- Stops the web of a radiator's upright from flexing as the set shakes.
- The uprights are channels folded from 3 mm steel, open outward, with an inside bend radius of 3. Four places are in channels 149 wide inside, four in channels 139 wide.
- All are 38 deep from web to lip, and nothing may stand out past the lips.
- The narrower channels carry a 42 kg cooler, bolted to the web about 50 from each place.
- The frame is painted after it is joined.
- 1,600 a year in all.

The web is thin and wide, so it wants a rib across it. A flat plate on edge does this best: 6 thick and 38 deep it has 6 × 38³ / 12 = 27,400 mm⁴, while a 100 strip of the bare web has only 225. The 38 uses the whole depth and ends flush with the lips.

I make one blank for both channels. The narrower one has 133 of flat web between its bends, so the plate is 132 long and sits down without riding up on the radii. It is laser-cut from S235, with no holes or folds, and welded along the web.

The price of one blank is a gap at each end, 3.5 in the narrow channel and 8.5 in the wide one. So it stiffens the web and does not tie the flanges together.

CAD program (CadQuery, mm):

```python
"""Column stiffener. y runs outward from the radiator's middle: the plate stands on the web at 610 and ends at the lips, at 648."""

import cadquery as cq

RADIATOR_Y = 607
COLUMN_T = 3
COLUMN_LIP_Y = 648
STIFFENER_T = 6

thickness = STIFFENER_T

result = (
    cq.Workplane("XY", origin=(0, RADIATOR_Y + COLUMN_T, 0))
    .rect(132, COLUMN_LIP_Y - RADIATOR_Y - COLUMN_T, centered=(True, False))
    .extrude(thickness)
)
```
